Design the bladed rotor of an axial fan: 12 l/s against 250 Pa at 16,000 rpm, turning anticlockwise as seen from the inlet, in air up to 45 °C. Heights run from the hub's outlet edge toward the inlet.

The duct's bore radius is 28.5 mm at −1 mm and opens by 0.6° toward the inlet, whose face is at 27 mm. Fixed vanes end at −1 mm, round a 32.8 mm motor base.

The hub fits over a steel cup, from 1.5 mm to its closed end at 21 mm. The cup measures 29.95 mm outside at the rim and 29.6 mm at 18.2 mm, then rounds off at 2.8 mm radius. Its floor is 0.8 mm thick and has five 2.2 mm holes on a 15 mm circle, free for fastening. A 7 mm rivet head and a 4.8 mm neck stand up to 3 mm above the floor.

Torque: 0.02 N·m. Balancing putty goes in two planes: near the nose, and at the rim, between the hub and a magnet ring 28 mm across, which stands in the cup and ends at 0 mm. Yearly need: 500,000.

The blades set the process: a one-piece moulding in PBT-GF30 V0, with no slides. Five blades each wrap 65°, 325° in all, so none hides another and the mould opens along the axis.

Tips run at radius 28 mm, 0.5 mm inside the throat. Blade-root stress is small. The direct pull gives 1,530 × 1,676² × (0.028² − 0.0163²)/2 = 1.1 MPa. The 18° sweep sets the blades 14.3 × sin 18° = 4.4 mm off a radial line, which bends them: at the root's thinnest edge, 0.8 mm, by at most 3 × 1,530 × 1,676² × 0.0044 × 0.012²/0.0008 = 10 MPa. The sum of 11 MPa is far below the 100 MPa or so that PBT-GF30 bears at room temperature. The hub starts at 32.6 mm across, just under the motor base, and tapers toward a rounded nose.

The hub's hollow follows the cup's taper with 0.05 mm of interference, which centres it. Ribs and a ring boss inside the nose stop the cup at 21 mm and clear the rivet head. Five 2 mm studs pass through the cup's holes and are melted into heads 4 mm across, so the grip does not rely on the press fit alone.

The nose has a putty groove 1.4 mm wide and 1.2 mm deep. A bead behind it keeps the wall from thinning there. The second groove is at the rim, where the hub reaches 1.5 mm past the cup: it is 1 mm wide, between hub and magnet.

CAD program (FreeCAD, mm):

```python
"""Impeller. The studs are melted down to heads inside the yoke."""

import math
import FreeCAD as App
import Part
from FreeCAD import Vector

DRAFT = 0.6  # degrees, on the hub's hollow and the studs
WALL_DRAFT = 1
HUB_DRAFT = 0.8
SLOPE = math.tan(math.radians(DRAFT))
BORE_R = 28.5
YOKE_D = 29.6
YOKE_L = 19.5
YOKE_T = 0.8
YOKE_BEND = 2
PLASTIC_FIT = 0.05
HUB_R, HUB_L, NOSE_ROUND, NOSE_T, HUB_BOSS_D, RIB_T = 16.3, 26, 4, 1.5, 10, 1
PUTTY_R, PUTTY_W, PUTTY_DEPTH, YOKE_LIFT = 10.5, 1.4, 1.2, 1.5
STUD_AT = 7.5
STUD_D = 2
STAKE_D = 4
STAKE_T = 0.7
BLADES, BLADE_WRAP, BLADE_SWEEP, EDGE_DRAFT, TIP_GAP = 5, 65, 18, 2, 0.5
BLADE_ROWS = [(1.5, 3, 1.4), (8, 8.5, 2.2), (13.3, 13.3, 2.2), (17.5, 17.3, 1.9), (20.5, 20.7, 1.2)]
YOKE_WALL_H = YOKE_L - YOKE_BEND - YOKE_T
YOKE_TOP = YOKE_LIFT + YOKE_L
Z_AXIS = Vector(0, 0, 1)


def polar(radius, angle):
    return Vector(radius * math.cos(math.radians(angle)), radius * math.sin(math.radians(angle)), 0)


def blade_loft(low, high):
    """A loft through a blade's swept sections; low and high give the faces' z from its middle z and its thickness."""
    span = BORE_R - HUB_R + 4
    sections = []
    for k, (root, tip, thick) in enumerate(BLADE_ROWS):
        share = k / (len(BLADE_ROWS) - 1)
        origin = polar(HUB_R - 2, BLADE_WRAP * share)
        along = polar(1, BLADE_WRAP * share + BLADE_SWEEP)
        tilt = math.radians(EDGE_DRAFT * (2 * share - 1))
        up = Vector(along.y * math.sin(tilt), -along.x * math.sin(tilt), math.cos(tilt))
        corners = [(0, low(root, thick)), (span, low(tip, thick)), (span, high(tip, thick)), (0, high(root, thick))]
        points = [origin + along * u + up * v for u, v in corners]
        sections.append(Part.makePolygon(points + points[:1]))
    return Part.makeLoft(sections, True, False, False, 8)


def under_blade():
    """What lies between a blade and the hub's rim; there the hub is drafted toward the rim."""
    return blade_loft(lambda z, t: -1, lambda z, t: z)


def round_top(cone, height, radius):
    return cone.makeFillet(radius, [e for e in cone.Edges if e.BoundBox.ZMin > height / 2])


def hub_room():
    """The hollow of the hub. Its draft is the taper of the yoke, which is pressed in."""
    bore, top, wall = (YOKE_D - PLASTIC_FIT) / 2, HUB_L - NOSE_T, YOKE_LIFT + YOKE_WALL_H
    room = Part.makeCone(bore + SLOPE * wall, bore - SLOPE * (top - wall), top)
    return round_top(room, top, NOSE_ROUND - NOSE_T)


def ring(outer, inner, z, height):
    base = Vector(0, 0, z)
    return Part.makeCylinder(outer, height, base).cut(Part.makeCylinder(inner, height, base))


def around(shape):
    return [shape.rotated(Vector(0, 0, 0), Z_AXIS, 360 / BLADES * k) for k in range(BLADES)]


run = HUB_L * math.tan(math.radians(HUB_DRAFT))
blade = (
    under_blade()
    .common(Part.makeCone(HUB_R + 0.1, HUB_R + 0.1 + run, HUB_L))
    .fuse(blade_loft(lambda z, t: z - t / 2, lambda z, t: z + t / 2))
    .common(Part.makeCylinder(BORE_R - TIP_GAP, HUB_L))
)

impeller = round_top(Part.makeCone(HUB_R, HUB_R - run, HUB_L), HUB_L, NOSE_ROUND)
for turned in around(blade):
    impeller = impeller.fuse(turned)
impeller = impeller.cut(hub_room())

# Putty groove in the nose, over a bead that keeps the wall
ceiling = HUB_L - NOSE_T
bead = ring(
    PUTTY_R + PUTTY_W / 2 + RIB_T,
    PUTTY_R - PUTTY_W / 2 - RIB_T,
    ceiling - PUTTY_DEPTH,
    PUTTY_DEPTH,
)
groove = ring(PUTTY_R + PUTTY_W / 2, PUTTY_R - PUTTY_W / 2, HUB_L - PUTTY_DEPTH, PUTTY_DEPTH)
impeller = impeller.fuse(bead).cut(groove)

# Boss and ribs are the yoke's stop; a stud stands on each rib
stop_h = ceiling - YOKE_TOP
lean = stop_h * math.tan(math.radians(WALL_DRAFT))
boss_r = HUB_BOSS_D / 2
boss_base = Vector(0, 0, YOKE_TOP)
boss = Part.makeCone(boss_r - lean, boss_r, stop_h, boss_base).cut(
    Part.makeCone(boss_r - RIB_T + lean, boss_r - RIB_T, stop_h, boss_base)
)
impeller = impeller.fuse(boss)

rib_start, rib_end = boss_r - RIB_T / 2, HUB_R - NOSE_ROUND - 1


def rib_outline(inset, z):
    x1, x2, y = rib_start + inset, rib_end - inset, RIB_T / 2 - inset
    return Part.makePolygon([
        Vector(x1, -y, z),
        Vector(x2, -y, z),
        Vector(x2, y, z),
        Vector(x1, y, z),
        Vector(x1, -y, z),
    ])


rib = Part.makeLoft([rib_outline(0, ceiling), rib_outline(lean, YOKE_TOP)], True)
stud_end = YOKE_TOP - YOKE_T
stud = Part.makeCone(
    STUD_D / 2 - SLOPE * YOKE_T,
    STUD_D / 2 + SLOPE * stop_h,
    ceiling - stud_end,
    Vector(STUD_AT, 0, stud_end),
)
# The head hangs below the yoke's inner face
head = Part.makeCylinder(STAKE_D / 2, STAKE_T, Vector(STUD_AT, 0, stud_end - STAKE_T))
rib = rib.fuse(stud).fuse(head)
for turned in around(rib):
    impeller = impeller.fuse(turned)

result = impeller.removeSplitter()
Part.show(result)
```
